Cable clamp for a 100 A switch terminal, copper conductors from 10 to 50 mm², 80,000 a year. The conductor enters from above and lies against the rear face of a fixed copper strap, 11.6 mm wide and 2.5 mm thick. An M6 × 12 set screw, worked from the front, stands on the strap's front face. Turning it has to draw your piece forward and squeeze the conductor against the strap.

The opening behind the strap should be 12 × 9.6 mm and close to 1 mm. The housing's pocket is 15.4 mm wide and 10 mm high along the cable. It reaches from 12.2 mm in front of the strap's front face to 13.8 mm behind it, and it also keeps the piece from turning. The screw is tightened with a 3 mm hex key and may be opened again many times. Indoor air, next to plastic.

A closed loop round strap and conductor keeps the clamping force inside the piece, so the housing carries none of it. I fold it from 1.5 mm DC01 strip, 9.6 mm wide, on a multi-slide.

The two ends lap in front and are drilled and tapped M6 together. That gives 3 mm of thread where one layer would give 1.5, and the screw itself ties the loop shut. Case hardening then protects the thread, and zinc plate the steel; the piece is baked after plating.

Inside, the loop is 12 mm wide. It holds the strap and a 9.6 mm opening, with 0.3 mm spare, and it travels 8.6 mm, which closes the opening to 1 mm. Each side has 1.5 × 9.6 = 14.4 mm², so every kilonewton of clamping puts 35 MPa of plain tension in the sides. The floor is worked far harder. A small conductor bends it in the middle of its 12 mm, and even with both ends held stiffly a kilonewton gives 1000 × 12 / 8 = 1500 N·mm on 9.6 × 1.5² / 6 = 3.6 mm³, or 417 MPa. Soft DC01 yields at 280 MPa at most, and an M6 screw tightened with 3 N·m clamps with some 3 / (0.2 × 0.006) = 2500 N, which makes 1040 MPa. So the floor needs the hardened case as much as the thread does. How far the floor bows under a small conductor, and whether it springs back, is to be tested at that torque before the piece is released; if it stays bent, the strip must be of a steel that hardens right through.

The part in build123d (millimetres):

```python
"""Terminal cage. A folded, hardened loop; its ends lap, and are tapped together.

The rear face of its floor lies on z = 0, with z to the front and y up along the cable. With the clamp fully open, the strap's front face is at z = 13.6.
"""

from build123d import *

CUT = Mode.SUBTRACT
BAR_T = 2.5
CAGE_T = 1.5
CAGE_R = 0.8
CAGE_W = 15
CAGE_H = 9.6
TUNNEL = 9.6
CAGE_DEEP = BAR_T + TUNNEL + 0.3
CAGE_SIDE = (CAGE_W - CAGE_T) / 2
CAGE = [(-5.1, CAGE_DEEP + 1.5 * CAGE_T), (CAGE_SIDE, CAGE_DEEP + 1.5 * CAGE_T), (CAGE_SIDE, CAGE_T / 2), (-CAGE_SIDE, CAGE_T / 2),
        (-CAGE_SIDE, CAGE_DEEP + 2.5 * CAGE_T + 0.05), (6, CAGE_DEEP + 2.5 * CAGE_T + 0.05)]
TERMINAL_D = 6


def front(y):
    """A sketch plane whose axes are x and z."""
    return Plane.XZ.offset(-y)


def strip(points, t, r):
    """The section of a bent strip, from its centre line and inside radius."""
    with BuildLine() as line:
        FilletPolyline(*points, radius=r + t / 2)
    trace(line.line, t)


with BuildPart() as cage:
    with BuildSketch(front(0)):
        strip(CAGE, CAGE_T, CAGE_R)
    extrude(amount=CAGE_H / 2, both=True)
    with Locations((0, 0, CAGE_DEEP + 2 * CAGE_T)):
        Cylinder(TERMINAL_D / 2, 3 * CAGE_T, mode=CUT)

result = cage.part
```
